- Left half of a toy dragon's swaying tail. The right half closes on it at x = 0, with its screws driven from the right.
- Datum: y to the rear, z up from the floor, in mm.
- The tail swings 15° each way about an upright axis at y = 55.5.
- It leaves the body through an opening at y = 68.6 to 70.4, which is 39.2 wide between z = 65 and 84 and reaches from z = 53.2 to 95.2. The gap must stay under 5 mm for fingers.
- It is carried by a plate 3.8 thick on the middle plane, y = 63.3 to 79 and z = 73 to 90.5, with a 5.4 hole at (74, 80).
- A strip of spikes 4.2 thick sits in the top seam from y = 76 to 178.
- Pull: 90 N rearward. The tip may reach y = 240.
- 100,000 a year.

The finger gap shapes the root. A straight tail would close on one side of the opening and gape on the other. So the root flares to 18.9 mm half width inside the body and narrows to a waist of about 14 mm at y = 74. At the ends of the swing the gap is estimated at 4.6 mm, to be probed.

The half is an ABS shell, 1.6 mm thick, moulded with its skin in the cavity. It is gated on the end wall, which the body hides.

For the 90 N pull, a boss passes through the plate's hole and stops 0.2 mm short of its far face, so the screw clamps the plate instead of bottoming. A sleeve round the boss bears on the near face, and a 1.2 mm web ties boss to end wall. A second screw boss at y = 128 keeps the seam shut. The 2 mm peg at y = 162 has play in the right half's 2.15 mm hole, so by itself it only keeps the halves in line. It must get a drop of ABS cement when the tail is closed, or the seam can be prised open at the tip. The tail ends near y = 203, and its last 23 mm or so is solid.

CAD program (build123d, mm):

```python
"""Left tail."""

import math
from functools import cache
from build123d import *

SIDE = Plane.YZ
THIN = 1.6
DRAFT, RIB_DRAFT = 3, 0.6
RUN = 0.1
END_PLAY = 0.2
BLIND_LEAD = 0.6
LINE_DEPTH = 0.4
BOSS_D, PILOT_D, WELL_D, HEAD_ROOM, SCREW_HOLE, SEAT, NEST = 5.2, 2.1, 8, 5.4, 2.9, 2, 0.8
SPIKE_HALF = 2.1
TAIL_ROWS = [
    (64, 57, 64, 94, 16.5, 2, 22.5, 10, 23, 11, 15, 2.4),  # the root flares inside the rump
    (74, 53.8, 74, 93.2, 8.2, 2, 13.7, 9.8, 14.4, 11.5, 7.6, 2.2),  # the waist clears the rump at the ends of the swing
    (87, 47.7, 87, 88.5, 9, 2, 16.5, 11, 17, 13, 8, 2.4),
    (108, 48.3, 108, 81.5, 7.5, 2, 13.8, 10, 14, 11, 6.5, 2),
    (132, 52, 132, 76, 5.5, 1.5, 10.3, 7, 10.5, 8, 5, 1.5),
    (153, 57.5, 153, 74.7, 4.2, 1.1, 7.6, 5, 7.8, 6, 3.8, 1.1),
    (175, 66.8, 175, 78, 2.8, 0.8, 4.9, 3.3, 5, 3.8, 2.6, 0.8),
    (192, 74, 192, 82, 2, 0.6, 3.3, 2.4, 3.3, 2.6, 1.9, 0.6),
    (206, 80, 206, 85, 1.3, 0.4, 2.1, 1.6, 2.1, 1.7, 1.3, 0.4)]
TAIL_ROUND = (0.5, 0.12, 0.35, 0.5)
TAIL_ROOT, TAIL_ROOT_HALF = 66.6, 18.9
TAIL_OUTLINE = [(TAIL_ROOT, 40), (190, 40), (199, 74, 2), (203.5, 81.5, 2.5), (196, 90), (190, 105), (TAIL_ROOT, 105)]
TAIL_HOLLOW_TO = 181
TAIL_BANDS = [[(76, 95), (84, 92), (95, 74, 4), (89, 67, 3), (78, 72, 2)], [(94, 87), (110, 84), (123, 65, 2), (104, 61, 1), (105.5, 72, 2)],
              [(126, 78), (140, 77), (150, 64, 2), (135, 59.5, 1), (135.5, 66.5, 2)],
              [(148, 77), (162, 78), (173, 70.5, 1.5), (160, 64.5, 1), (159.5, 68.5, 1.5)]]
TAIL_STUDS = [(88.5, 73.5, 16.6, 8), (113, 66.5, 13.2, 8), (142, 64.5, 9, 6.5)]  # y, z, x, diameter
TAIL_SPIKES = [[(76, 90), (84, 94.5, 3), (90, 94, 1.5), (93, 84)], [(101, 81), (109, 85, 3), (117, 85, 1.5), (123, 75)],
               [(133, 73), (139, 79, 2), (144, 79.5, 1.5), (149, 72)],
               [(150, 72), (155, 79.5, 2), (160, 80.3, 1.5), (163.5, 73)], [(164.5, 73.5), (166, 82.5, 2), (171, 83, 2), (178, 76.2)]]
TAIL_DOWEL, BLADE = (162, 67), 3.8
TAIL_SCREWS = [(74, 80, -BLADE / 2, 15), (128, 63, 0, 11)]
BLADE_OUTLINE = [(63.3, 73, 1), (79, 73, 2), (79, 85, 2), (73, 90.5, 1), (66.2, 90.5)]


def slope(degrees):
    return math.tan(math.radians(degrees))


def box(u0, v0, u1, v1, s=0):
    return [(u0, v0, s), (u1, v0, s), (u1, v1, s), (u0, v1, s)]


def ring(corners, height=0, inset=0, plane=SIDE, rise=0):
    """The corners in space, moved in by inset; rise tips them along v."""
    flat = [Vector(c[0], c[1]) for c in corners]
    ways = [b - a for a, b in zip(flat, flat[1:] + flat[:1])]
    hand = math.copysign(1, sum(p.cross(w).Z for p, w in zip(flat, ways)))
    inward = [Vector(-w.Y, w.X).normalized() * hand for w in ways]
    moved = [p + (inward[k - 1] + inward[k]) * (inset / (1 + inward[k - 1].dot(inward[k]))) for k, p in enumerate(flat)]
    return [plane.origin + plane.x_dir * p.X + plane.y_dir * p.Y + plane.z_dir * (height + rise * p.Y) for p in moved]


def rounding(corners):
    """For each corner, the shares of the side before and the side after that its rounding takes."""
    share = lambda c, other: 0 if len(c) < 3 else 0.5 if c[2] > 0.42 * math.dist(c[:2], other[:2]) else c[2] / math.dist(c[:2], other[:2])
    return [(share(c, corners[k - 1]), share(c, corners[(k + 1) % len(corners)])) for k, c in enumerate(corners)]


def curves(points, shares):
    """The poles of each side and each rounded corner of a ring."""
    poles = []
    for k, b in enumerate(points):
        a, c, (before, after), next_before = points[k - 1], points[(k + 1) % len(points)], shares[k], shares[(k + 1) % len(points)][0]
        if after:
            poles.append([b + (a - b) * before, b, b + (c - b) * after])
        if after + next_before < 0.999:
            poles.append([b + (c - b) * after, c + (b - c) * next_before])
    return poles


def flat_face(poles):
    return Face(Wire([Edge.make_line(*p) if len(p) == 2 else Edge.make_bezier(*p) for p in poles]))


def lofted(spans, shares):
    """A solid whose spans each run from their first ring to their last, steered by the rings between."""
    spans = [[curves(r, shares) for r in span] for span in spans]
    faces = [flat_face(spans[0][0]), flat_face(spans[-1][-1])]
    for net in (net for span in spans for net in zip(*span)):
        straight = len(net) == len(net[0]) == 2
        faces.append(Face(Wire.make_polygon([*net[0], *reversed(net[1])])) if straight else Face.make_bezier_surface(net))
    return Solid(Shell(faces))


def flowing(rings):
    """Spans through the rings, on curves that never overshoot them."""
    steps = [sum((q - p).length for p, q in zip(a, b)) for a, b in zip(rings, rings[1:])]
    rates = [[(q - p) / h for p, q in zip(a, b)] for a, b, h in zip(rings, rings[1:], steps)]
    mean = lambda p, q: Vector(*(2 * u * v / (u + v) if u * v > 0 else 0 for u, v in zip(p, q)))
    ways = [rates[0], *([mean(p, q) for p, q in zip(a, b)] for a, b in zip(rates, rates[1:])), rates[-1]]
    return [[a, [p + w * (h / 3) for p, w in zip(a, ways[k])], [p - w * (h / 3) for p, w in zip(b, ways[k + 1])], b]
            for k, (a, b, h) in enumerate(zip(rings, rings[1:], steps))]


def plate(corners, start, end, draft=RIB_DRAFT, inset=0, plane=SIDE):
    """The outline at start, drawn to end and narrowing by the draft."""
    if not draft:
        return Solid.extrude(flat_face(curves(ring(corners, start, inset, plane), rounding(corners))), plane.z_dir * (end - start))
    return lofted([[ring(corners, start, inset, plane), ring(corners, end, inset + abs(end - start) * slope(draft), plane)]], rounding(corners))


def crown(corners, start, end, edge, wall=0, plane=SIDE, rise=0, full=0.75):
    way = math.copysign(1, end - start)
    high, roll = abs(end - start) - wall, max(edge - 0.6 * wall, 0.5 * edge)
    guide = [(0, 0), (full * high, full * high * slope(DRAFT)),
             (high - 0.25 * min(roll, high * (1 - full)), 0.35 * roll + 0.65 * high * slope(DRAFT)), (high, roll + high * slope(DRAFT) / 2)]
    return [ring(corners, start + way * h, wall + i, plane, rise * h / high) for h, i in guide]


def dome(corners, *sizes, **more):
    """A drafted body from start to end whose top rolls in by edge; with wall, the room inside it, open at start."""
    return lofted([crown(corners, *sizes, **more)], rounding(corners))


def post(at, d, start, end, draft=RIB_DRAFT, plane=SIDE):
    """A round of diameter d at start, narrowing toward end by the draft."""
    base = Plane(plane.from_local_coords((*at, start)), plane.x_dir, plane.z_dir * math.copysign(1, end - start))
    length = abs(end - start)
    return Solid.make_cone(d / 2, d / 2 - length * slope(draft), length, base) if draft else Solid.make_cylinder(d / 2, length, base)


def hull(rows, rounds, inset=0, count=None):
    """The left half of a sculpted body, moved in by inset. It reaches 1 past the seam."""
    nets, rings = [], []
    for by, bz, ty, tz, x0, d0, x1, d1, x2, d2, x3, d3 in rows:
        keel, ridge, out = Vector(0, by, bz), Vector(0, ty, tz), Vector(1, 0, 0)
        up = (ridge - keel).normalized()
        nets.append([keel, keel + up * d0 + out * x0, keel + up * d1 + out * x1, ridge - up * d2 + out * x2, ridge - up * d3 + out * x3, ridge])
    for k, net in enumerate(nets):
        along = Vector(1, 0, 0).cross(net[-1] - net[0]).normalized()
        runs = [b - a for a, b in zip(nets[max(k - 1, 0)], nets[min(k + 1, len(nets) - 1)])]
        sides = [(b - a).normalized() for a, b in zip(net, net[1:])]
        inward = [along.cross(s) for s in sides]
        depth = [inset / abs(s.cross(runs[i] + runs[i + 1]).normalized().dot(n)) for i, (s, n) in enumerate(zip(sides, inward))]
        beside = [(max(i - 1, 0), min(i, 4)) for i in range(len(net))]
        points = [p + (inward[a] * depth[a] + inward[b] * depth[b]) / (1 + inward[a].dot(inward[b])) for p, (a, b) in zip(net, beside)]
        for i in (0, -1):
            points[i] -= sides[i] * ((points[i].X + 1) / sides[i].X)
        rings.append(points)
    return lofted(flowing(rings)[:count], [(0, 0), *((r, r) for r in rounds), (0, 0)])


def near_side():
    """All that lies on the far side of a shell's seam."""
    return Solid.make_box(60, 460, 260, Plane((-60, -220, -30)))


def lead_in(at, d, mouth, way, size=BLIND_LEAD):
    """The chamfer at the mouth of a bore that runs that way along x."""
    return post(at, d + 2 * size, mouth, mouth + way * (size + 0.1), 45)


def screw_boss(y, z, joint, wall):
    """The boss that a screw cuts its thread in; its tip nests in the other half's well."""
    return post((y, z), BOSS_D, joint, wall + 3, -RIB_DRAFT).cut(post((y, z), PILOT_D, joint, wall + 3))


def screw_well(y, z, joint, wall):
    well = post((y, z), WELL_D, -joint - NEST, wall + 3, -RIB_DRAFT)
    return well.cut(post((y, z), BOSS_D + 0.25, -joint - NEST, -joint, 0), post((y, z), SCREW_HOLE, -joint, -joint + SEAT, 0),
                    lead_in((y, z), BOSS_D + 0.25, -joint - NEST, 1))


def screw_pocket(y, z, joint, wall):
    return post((y, z), HEAD_ROOM, -joint + SEAT, wall + 12, -RIB_DRAFT)


def sleeve(at, bore, start, wall, thick=1.4):
    return post(at, bore + 2 * thick, start, wall, -RIB_DRAFT).cut(post(at, bore, start, wall), lead_in(at, bore, start, 1, thick - 0.8))


@cache
def tail_body(inset):
    if inset > LINE_DEPTH:
        return hull(TAIL_ROWS, TAIL_ROUND, inset, 7) & plate(box(TAIL_ROOT + inset, 40, TAIL_HOLLOW_TO - inset, 105), 0, 25)
    return hull(TAIL_ROWS, TAIL_ROUND, inset) & plate(TAIL_OUTLINE, 0, TAIL_ROOT_HALF)


@cache
def tail_core():
    return tail_body(THIN / 2).fuse(near_side())


def tail_pockets(left):
    return [] if left else [screw_pocket(*s) for s in TAIL_SCREWS]


def tail_notches():
    blade_slot = plate(box(TAIL_ROOT - 3, BLADE_OUTLINE[0][1] - RUN, TAIL_ROOT + 3, BLADE_OUTLINE[-1][1] + RUN), -1, BLADE / 2 + 0.1)
    return [blade_slot, *(plate(s, -1, SPIKE_HALF + 0.1, inset=-0.12) for s in TAIL_SPIKES)]


@cache
def tail_shell():
    with BuildPart() as shell:
        add(tail_body(0))
        add([tail_body(-0.6) & plate(p, 0, 25, 0) for p in TAIL_BANDS])
        add([dome(box(y - d / 2, z - d / 2.6, y + d / 2, z + d / 2.6, d), x - 1.2, x + 2, d / 3.6) for y, z, x, d in TAIL_STUDS])
        add(tail_body(THIN), mode=Mode.SUBTRACT)
    return shell.part


left = True

with BuildPart() as half:
    add(tail_shell())
    inside = [(screw_boss if left else screw_well)(*s) for s in TAIL_SCREWS]
    if left:
        inside[0] = inside[0].cut(post(TAIL_SCREWS[0][:2], 12, -BLADE, END_PLAY - BLADE / 2, 0))  # the boss stops short, so that its screw clamps the blade
        inside += [sleeve(TAIL_SCREWS[0][:2], BOSS_D - 0.5, BLADE / 2, 18, 1.2), post(TAIL_DOWEL, 2, -2.5, 8, 0)]
        y, z = TAIL_SCREWS[0][:2]  # a web ties the boss that carries the tail to the end wall
        inside.append(plate(box(TAIL_ROOT + 0.8, z - 0.6, y - 1.8, z + 0.6), BLADE / 2 + 0.3, 20, -0.5))
    else:
        inside[0] = inside[0].cut(post(TAIL_SCREWS[0][:2], 12, 0, BLADE / 2, 0))
        inside.append(sleeve(TAIL_DOWEL, 2.15, 0, 8, 1.1))
    add([rib & tail_core() for rib in inside])
    add(tail_pockets(left) + tail_notches(), mode=Mode.SUBTRACT)
    if not left:
        mirror(about=SIDE, mode=Mode.REPLACE)

result = half.part
```
